The last piece of a robot arm: it turns with the sixth axis and carries the customer's tool. Distances are from the reducer's output face, towards the tool; angles are from the dowel.

- Tool side: ISO 9409-1-31.5-4-M5, face of the spigot at 22 mm. Tools are changed often.
- Reducer: output Ø55, which must be centred; eight M3 threads on a 47 mm circle, a 3 mm dowel on the same circle.
- Lip seal in the wrist: bore 65 mm, from −4 to 4 mm. It runs on this piece at up to 588°/s.
- Wrist: a fixed barrel of Ø91 ends at 4 mm.
- A 6 mm pin laid at radius 45.5, at 158°, sets the zero.
- Loads: 5 kg, 16 N m of tilt, 23 N m of torque at peak.
- Make 500 a year.

Two things speak for steel: a seal lip runs on this piece, and its M5 threads are used at every tool change. I turn it from C45 and blacken it.

A recess 4 mm deep fits over the reducer's Ø55 output and centres it. The skirt round it is Ø65 and runs from −4 to 6 mm, so the whole seal has a track. Then comes a disc of Ø91, 12 mm thick, flush with the barrel and 2 mm clear of it.

The standard fixes the front: a Ø40 spigot 4 mm high, a Ø20 recess, four M5 threads and a 5 mm pin hole. The eight M3 heads must lie outside the spigot and below the tool's seat. They sit in 6 mm deep counterbores that clear the spigot by 0.5 mm. At 2 kN each they hold 8 × 2,000 × 0.15 × 0.0235 m = 56 N m, over twice the peak.

A groove in the rim takes the setting pin.

The model, in OpenSCAD:

```openscad
// Tool flange.

$fn = 96;

WRIST_LENGTH = 130;  // wrist centre to tool face
LEAD = 0.5;
FIT = 0.03;
M3_CLEARANCE = 3.4;
M5_PITCH = 0.8;
PILOT = 4;  // depth of a reducer's output in its seat
DOWEL_GRIP = 0.02;  // a link's hole for a reducer's dowel is reamed so much under size, and half as much in steel

// J6
OPEN_14_LENGTH = 26;
OPEN_14_OUT = 55;
OPEN_14_OUT_PCD = 47;
OPEN_14_OUT_BOLTS = 8;
OPEN_14_DOWEL = 3;

ZERO_HOLE = 6;
BARREL = 91;
J6_ZERO_ANGLE = 158;
J6_BACK = 82;
J6_SEAL = 65;
FLANGE_THICK = 12;

// ISO 9409-1-31.5-4-M5
TOOL_SPIGOT = [40, 4];
TOOL_RECESS = [20, 6];
TOOL_PCD = 31.5;
TOOL_BOLT = 5;
TOOL_PIN = 5;

EPS = 0.01;

function polar(radius, angle) = [radius * cos(angle), radius * sin(angle)];

function bolt_circle(pcd, count) =
    [for (k = [0 : count - 1]) polar(pcd / 2, 180 / count + 360 * k / count)];

function xy(point) = [point[0], point[1]];

function toward(a, b, run) = a + run * (b - a) / norm(b - a);

// Points (radius, z) of a half section whose corners may be (radius, z, chamfer).
function chamfered(points) = let (n = len(points)) [
    for (k = [0 : n - 1])
        let (here = xy(points[k]))
        each len(points[k]) > 2
            ? [for (m = [k + n - 1, k + 1]) toward(here, xy(points[m % n]), points[k][2])]
            : [here]
];

// Radius of a ground or running face that slips into a bore of d.
function shaft(d) = (d - FIT) / 2;

// Holes that go down from that level.
module holes(level, points, d, depth) {
    for (point = points)
        translate([point[0], point[1], level - depth])
            cylinder(d = d, h = depth + EPS);
}

// Threaded to depth, and drilled three pitches further.
module tapped(level, points, size, pitch, depth) {
    holes(level, points, size, depth);
    holes(level, points, size - pitch, depth + 3 * pitch);
}

// A round-bottomed groove that opens along x, for a pin whose axis lies at that radius.
module zero_groove(radius, width = ZERO_HOLE) {
    hull() {
        translate([radius, 0]) circle(d = width);
        translate([radius + 1.5 * width, 0]) circle(d = width);
    }
}

J6_SEAT = J6_BACK + OPEN_14_LENGTH;
TOOL_FACE = WRIST_LENGTH - J6_SEAT;
TOOL_LAND = TOOL_FACE - TOOL_SPIGOT[1];
TOOL_BACK = TOOL_LAND - FLANGE_THICK;
TOOL_SECTION = chamfered([
    [0, 0],
    [OPEN_14_OUT / 2, 0],
    [OPEN_14_OUT / 2, -PILOT, LEAD],
    [shaft(J6_SEAL), -PILOT, 1],
    [shaft(J6_SEAL), TOOL_BACK],
    [BARREL / 2, TOOL_BACK, LEAD],
    [BARREL / 2, TOOL_LAND, 1],
    [shaft(TOOL_SPIGOT[0]), TOOL_LAND],
    [shaft(TOOL_SPIGOT[0]), TOOL_FACE, LEAD],
    [TOOL_RECESS[0] / 2, TOOL_FACE, LEAD],
    [TOOL_RECESS[0] / 2, TOOL_FACE - TOOL_RECESS[1]],
    [0, TOOL_FACE - TOOL_RECESS[1]]
]);
TOOL_SINK = 6;
TOOL_GROOVE = 5;
OUTPUT_BOLTS = bolt_circle(OPEN_14_OUT_PCD, OPEN_14_OUT_BOLTS);

module tool_holes() {
    // output bolts and their heads
    holes(TOOL_LAND - TOOL_SINK, OUTPUT_BOLTS, M3_CLEARANCE, TOOL_LAND - TOOL_SINK + EPS);
    holes(TOOL_LAND, OUTPUT_BOLTS, 6, TOOL_SINK);

    // tool bolts and pin
    tapped(TOOL_FACE, bolt_circle(TOOL_PCD, 4), TOOL_BOLT, M5_PITCH, 9);
    holes(TOOL_FACE, [[0, TOOL_PCD / 2]], TOOL_PIN, 7);

    // output dowel
    translate([OPEN_14_OUT_PCD / 2, 0, -EPS])
        cylinder(d = OPEN_14_DOWEL - DOWEL_GRIP / 2, h = 6 + EPS);
}

module flange() {
    difference() {
        rotate_extrude($fn = 192) polygon(TOOL_SECTION);

        rotate([0, 0, J6_ZERO_ANGLE])
            translate([0, 0, TOOL_BACK - EPS])
                linear_extrude(TOOL_GROOVE + EPS)
                    zero_groove(BARREL / 2);

        tool_holes();
    }
}

flange();
```
